Upright part in each of four bracket arms on a vertical hydro generator; it holds the arm's flanges apart and carries the shear.

- Datum: stator frame's top for heights, shaft's axis for radii.
- Inner edge: drum, outside radius 542.
- Lower edge: base ring and arm foot, top at 37, out to radius 1,103.
- Upper edge: deck, underside at 388, out to radius 686; from there the top flange, underside at 393.
- Outer end: the flange turns down with an inside radius of 248 to an upright face at radius 1,103.
- Lifting: a ring on each side, 72 bore and 136 outside, is centred at radius 876, height 132. A sling passes through both.
- Loads: 62.5 kN upward at radius 960. In lifting, two arms may have to carry the whole 2,000 kg, or 9.8 kN each.
- One web also carries a terminal box.
- Bracket's sag: 1 mm.
- Quantity: 200 a year.

One plate in the arm's middle is enough. At 15 thick and 356 high its mean shear is 62,500/(15·356) = 11.7 MPa. Beside the sling hole 284 of the height is left, which makes 14.7 MPa on average. Shear adds about 11.7/80,000·418 = 0.06 mm between drum and seat, little of the 1 mm allowed. S235 therefore does, laser-cut in one piece with its hole.

The outline follows the neighbours. The top edge steps down by 5 as far as radius 686, because the deck's underside lies that much lower than the flange's. The outer corner has a radius of 249, 1 more than the flange's inside, so the plate seats on the straight parts and does not ride on the bend.

The sling hole is 72, like the rings. A pull of 9.8 kN presses on the plate alone with 9,800/(15·72) = 9 MPa. Below the rings 27 of flat plate remains for the weld along the foot.

CAD program (FreeCAD, mm):

```python
"""Arm web. Lies flat: x runs out from the drum, y up from the base ring."""

import FreeCAD as App
import Part
from FreeCAD import Vector

WELD_GAP = 0.05
ARM_R = 1115
ARM_TOP = 405
NOSE_R = 260
STRAP_T = 12
WEB_T = 15
EYE_R = 876
EYE_Z = 132
EYE_D = 72
SOLE_T = 25
BASE_T = 12
BASE_TOP = SOLE_T + BASE_T
DRUM_R = 542
DECK_R = 686
DECK_T = 22
DECK_TOP = 410
DECK_Z = DECK_TOP - DECK_T

length = ARM_R - STRAP_T - DRUM_R
height = ARM_TOP - STRAP_T - BASE_TOP

web = Part.makeBox(length, height, WEB_T)
nose = [e for e in web.Edges
        if e.CenterOfMass.isEqual(Vector(length, height, WEB_T / 2), 1e-4)]
web = web.makeFillet(NOSE_R - STRAP_T + 1, nose)

deck = Part.makeBox(DECK_R - DRUM_R + WELD_GAP, DECK_T, WEB_T,
                    Vector(0, DECK_Z - BASE_TOP, 0))
eye = Part.makeCylinder(EYE_D / 2, WEB_T,
                        Vector(EYE_R - DRUM_R, EYE_Z - BASE_TOP, 0))  # lifting hole
web = web.cut(deck).cut(eye)

result = web
Part.show(result)
```
